This rod carries an air piston's push to a tool plate, 633 N in work and 3 kN when the load is stopped, 500 a year. From the piston's clamping face to the floor of the plate's socket is 94.5 mm; the last 9 mm lie in the plate, where the inner 7 mm of the socket measure 16.2 x 13.2 mm, and an M8 screw enters by 14 mm. At the piston end it receives a 10.97 mm spigot 3 mm long, then a 3 mm relief and 13 mm of M10 x 1 thread; between the ends it runs through a 16 mm bronze bush and an O-ring.

A sliding seal calls for a smooth rod that doesn't rust, so it is turned from bright 303 bar and its running face finished to 15.94 mm, 0.06 mm under the bush.

The M8 screw needs the rod held against its torque, but flats on the running length would cut the seal. They are therefore 13 mm across and 7 mm long at the very end, inside the socket, and the plate itself holds the rod. They run out at 45 degrees and the tip has a 30 degree ramp, so the seal slips over both at assembly.

The other end has an 11 mm spigot hole that centres the joint, then M10 x 1 to 22 mm deep, which clears the 19 mm that enters. The chamfered end face there is the smallest section in compression: 3,000/(π/4 x (15.34² − 11.6²)) = 38 MPa, before the joint's preload.

CAD program (CadQuery, mm):

```python
"""Front rod."""

import math
import cadquery as cq

# Threads: d, pitch, drill
M8 = (8, 1.25, 6.8)
M10_FINE = (10, 1, 9)
TAP_RUN = 2.5  # pitches of drilled hole under a blind thread
MOUTH = 0.35  # chamfer at the mouth of a tapped hole
DRILL_POINT = 140
LEAD = 0.5  # lead-in chamfer
EDGE = 0.3  # broken edge
SEAL_RAMP = 30  # angle of a lead-in that a seal passes
STROKE = 50
ROD_D = 16
BODY_L = 100
PISTON_L = 14
RECESS_DEPTH = 2
CAP_ZONE = (BODY_L - STROKE - PISTON_L) / 2
PISTON_X = CAP_ZONE + STROKE
GAP = 15.5  # from the body, retracted
ROD_SOCKET_DEPTH = 9
ROD_MOUTH_DEPTH = 2  # round, over the flats' run-outs
FRONT_ROD_X = -GAP - ROD_SOCKET_DEPTH
SPIGOT_HOLE = 11
SPIGOT_HOLE_L = 4
FEMALE_L = 22
ROD_RUN_D = 15.94
ROD_FLATS = 13
FRONT_FLATS_L = ROD_SOCKET_DEPTH - ROD_MOUTH_DEPTH  # inside the plate
FRONT_ROD_L = PISTON_X + RECESS_DEPTH - FRONT_ROD_X
ROD_THREAD_L = 16  # for the plate screw


def point_length(d):
    return d / 2 / math.tan(math.radians(DRILL_POINT / 2))


def ramp_length(width):
    return width / math.tan(math.radians(SEAL_RAMP))


def drill_depth(pitch, length):
    return math.ceil(length + TAP_RUN * pitch)


def hole_mouth(d, lead):
    """The lead-in of a hole: (diameter, depth) points."""
    return [(0, 0), (d + 2 * lead, 0), (d, lead)]


def tapped_hole(thread, length):
    """The end of a blind thread and its drilled hole: (diameter, depth) points."""
    d, pitch, drill = thread
    depth = drill_depth(pitch, length)
    return [(d, length), (drill, length), (drill, depth), (0, depth + point_length(drill))]


def spanner_flat(d, across, z, length):
    """The cutter for one flat on a round of diameter d, up from z; it leads in and runs out at 45 degrees."""
    flat, rise = across / 2, (d - across) / 2 + 1
    return (
        cq.Workplane("YZ")
        .polyline([
            (flat, z + EDGE),
            (flat - EDGE, z),
            (flat + rise, z),
            (flat + rise, z + length + rise),
            (flat, z + length),
        ])
        .close()
        .extrude(d, both=True)
    )


def turned(points):
    """The half section through (diameter, z) points, revolved about z."""
    return (
        cq.Workplane("XZ")
        .polyline([(d / 2, z) for d, z in points])
        .close()
        .revolve(360, (0, 0), (0, 1))
    )


def female_end():
    """Spigot hole and M10 x 1 thread: (diameter, depth) points."""
    return [
        *hole_mouth(SPIGOT_HOLE, EDGE),
        (SPIGOT_HOLE, SPIGOT_HOLE_L),
        (M10_FINE[0], SPIGOT_HOLE_L),
        *tapped_hole(M10_FINE, FEMALE_L),
    ]


def rod_tip():
    """The outer end of a piston rod, at z = 0, with the lead-in for its seal: (diameter, z) points."""
    return [(0, 0), (ROD_RUN_D - 2 * LEAD, 0), (ROD_RUN_D, ramp_length(LEAD))]


flat = spanner_flat(ROD_D, ROD_FLATS, 0, FRONT_FLATS_L)

rod = (
    turned([*rod_tip(), (ROD_RUN_D, FRONT_ROD_L), (0, FRONT_ROD_L)])
    .faces(">Z").edges().chamfer(EDGE)
    .cut(flat)
    .cut(flat.mirror("XZ"))
    .cut(turned([*hole_mouth(M8[0], MOUTH), *tapped_hole(M8, ROD_THREAD_L)]))
    .cut(turned([(d, FRONT_ROD_L - depth) for d, depth in female_end()]))
)

result = rod
```
